- Job: pumps at least 1,500 l/min of clean water, up to 70 °C, to 18 m at 2,860 rpm, turning anticlockwise seen from the inlet.
- Datum: the shaft shoulder that its hub rests on; "forward" is toward the inlet.
- Shaft: 17.98 mm seat to 32 forward, then an M16 thread to 60 forward for a nut (40 N m) on a 30 mm washer. A 6 mm wide key stands out 2.5, from 4 to 29 forward.
- Casing: bore 100.5 from 57 to 71.5 forward, ending in a shoulder; front wall 44.5 forward near the rim; room 146 across.
- Backplate: bore 90.5 from 4 forward to 8 behind; the face around it is 5.5 forward.
- Shaft seal: a 36 mm retainer presses on the hub's rear with 80 N.
- Torque 27 N m; thrust to stay under 600 N.
- 5,000 a year.

Head comes from tip speed. At 140 mm across, the rim moves at 21 m/s, and 21² / 2g is about 22 m with the valve shut. High flow asks for a wide passage: a 90 mm eye and 24 mm between shrouds at the rim.

Channels closed on both sides need a core, so I cast it in grey iron in sand, with 4.5 mm vanes and 5 mm shrouds at the rim. Six vanes curve backward at 31°. The neck is turned to 100 mm and the rear ring to 90, which leaves 0.25 mm all round in each bore. The neck has a lead-in.

The rear ring keeps high pressure off the middle of the back. Six 6 mm holes at 30 mm radius vent what leaks past: 170 mm² of hole against 71 mm² of gap.

The hub is 34 long, so the washer clamps it and not the end of the shaft's seat. The key pushes with 27 / 0.009 = 3 kN, about 63 N/mm² on the broached keyway.

The model, in FreeCAD:

```python
"""Impeller. Its origin is on the axis, at the shaft shoulder that the hub rests on; forward, toward the inlet, is -z."""

from math import cos, degrees, log, radians, sin, tan
import FreeCAD as App
import Part
from FreeCAD import Vector

IMPELLER_R = 70
EYE_R = 45
NECK_R = 50
BACK_RING_R = 45
IMPELLER_L, HUB_L, HUB_BORE, BACK_RING_Z = 70, 34, 18, 4
ENTRY_L, ENTRY_W = 1.5, 0.85  # 30 degree lead-in of the neck: length and depth
RIM_FRONT, RIM_BACK, SHROUD_BEND = -41, -7, 16
VANES, VANE_T, VANE_ANGLE, VANE_RADII = 6, 4.5, 31, (26, 42, 69)
BALANCE_R, BALANCE_D, BALANCE_DEPTH, BALANCE_ANGLE = 30, 6, 16, -20
KEY_W = 6
KEY_IN_HUB = 2.8

ORIGIN, Z = Vector(0, 0, 0), Vector(0, 0, 1)


def polar(r, angle, z=0):
    return Vector(r * cos(radians(angle)), r * sin(radians(angle)), z)


def revolved(*corners):
    """The solid of an outline of (radius, z) about z; a third number rounds that corner."""
    points = [Vector(c[0], 0, c[1]) for c in corners]
    edges = []
    last = points[-1]
    for i, (corner, point) in enumerate(zip(corners, points)):
        if len(corner) == 3:
            radius = corner[2]
            back = (points[i - 1] - point).normalize()
            ahead = (points[i + 1] - point).normalize()
            half = back.getAngle(ahead) / 2
            start = point + back * (radius / tan(half))
            middle = point + (back + ahead).normalize() * (radius / sin(half) - radius)
            end = point + ahead * (radius / tan(half))
            edges.append(Part.LineSegment(last, start).toShape())
            edges.append(Part.Arc(start, middle, end).toShape())
            last = end
        else:
            edges.append(Part.LineSegment(last, point).toShape())
            last = point
    return Part.Face(Part.Wire(edges)).revolve(ORIGIN, Z, 360)


def bore(profile):
    return revolved((0, profile[0][1]), *profile, (0, profile[-1][1]))


def tangent_arc(start, end, tangent):
    """The arc between two points that leaves the first along a unit tangent."""
    chord = end - start
    bulge = chord.cross(tangent).z / (chord.Length + chord.dot(tangent))
    middle = (start + end) * 0.5 + Z.cross(chord) * (bulge / 2)
    return Part.Arc(start, middle, end).toShape()


def offset_arc(arc, distance):
    """The arc beside another one, to its left if the distance is positive."""
    first, last = arc.FirstParameter, arc.LastParameter
    points = [arc.valueAt(t) + Z.cross(arc.tangentAt(t)) * distance for t in (first, (first + last) / 2, last)]
    return Part.Arc(*points).toShape()


def slot_end(point, outward):
    """The half circle that closes a vane, towards a unit vector."""
    side = Z.cross(outward) * (VANE_T / 2)
    return Part.Arc(point + side, point + outward * (VANE_T / 2), point - side).toShape()


IMPELLER_DISH = [(40, BACK_RING_Z), (39, -10, 3), (19, -10, 4), (18, 0)]


def impeller_passages(reach, stock=0):
    """The eye and the channels between the vanes, out to a radius."""
    # backward-curved, single curvature
    root, middle, tip = [polar(r, degrees(log(r / VANE_RADII[0]) / tan(radians(VANE_ANGLE)))) for r in VANE_RADII]
    entry = tangent_arc(root, middle, polar(1, 90 - VANE_ANGLE))
    rest = tangent_arc(middle, tip, entry.tangentAt(entry.LastParameter))
    vane = Part.Face(Part.Wire([
        offset_arc(entry, VANE_T / 2),
        offset_arc(rest, VANE_T / 2),
        slot_end(tip, rest.tangentAt(rest.LastParameter)),
        offset_arc(rest, -VANE_T / 2),
        offset_arc(entry, -VANE_T / 2),
        slot_end(root, entry.tangentAt(entry.FirstParameter) * -1),
    ]))
    blade = vane.extrude(Vector(0, 0, -60)).common(revolved((24, -5), (24, -16), (48, -56), (80, -56), (80, -5)))
    vanes = [blade.rotated(ORIGIN, Z, i * 360 / VANES) for i in range(VANES)]
    room = revolved((0, -IMPELLER_L), (EYE_R, -IMPELLER_L), (EYE_R, -36, SHROUD_BEND + 5), (reach, -36), (reach, -12),
                    (IMPELLER_R, -12), (27, -16, 22), (16 - 0.6 * stock, -HUB_L - stock), (0, -HUB_L - stock))
    return room.cut(vanes)


impeller = bore([(NECK_R - ENTRY_W, -IMPELLER_L), (NECK_R, ENTRY_L - IMPELLER_L), (NECK_R, RIM_FRONT, SHROUD_BEND), (IMPELLER_R, RIM_FRONT),
                 (IMPELLER_R, RIM_BACK), (BACK_RING_R, RIM_BACK), (BACK_RING_R, BACK_RING_Z), *IMPELLER_DISH])
impeller = impeller.cut(impeller_passages(IMPELLER_R + 10))
impeller = impeller.cut(Part.makeCylinder(HUB_BORE / 2, IMPELLER_L + BACK_RING_Z, Vector(0, 0, -IMPELLER_L)))
impeller = impeller.cut(Part.makeBox(HUB_BORE / 2 + KEY_IN_HUB, KEY_W, HUB_L, Vector(0, -KEY_W / 2, -HUB_L)))
# these relieve the thrust
impeller = impeller.cut([
    Part.makeCylinder(BALANCE_D / 2, BALANCE_DEPTH,
                      polar(BALANCE_R, BALANCE_ANGLE + i * 360 / VANES, IMPELLER_DISH[1][1] - BALANCE_DEPTH))
    for i in range(VANES)
])

result = impeller.removeSplitter()
Part.show(result)
```
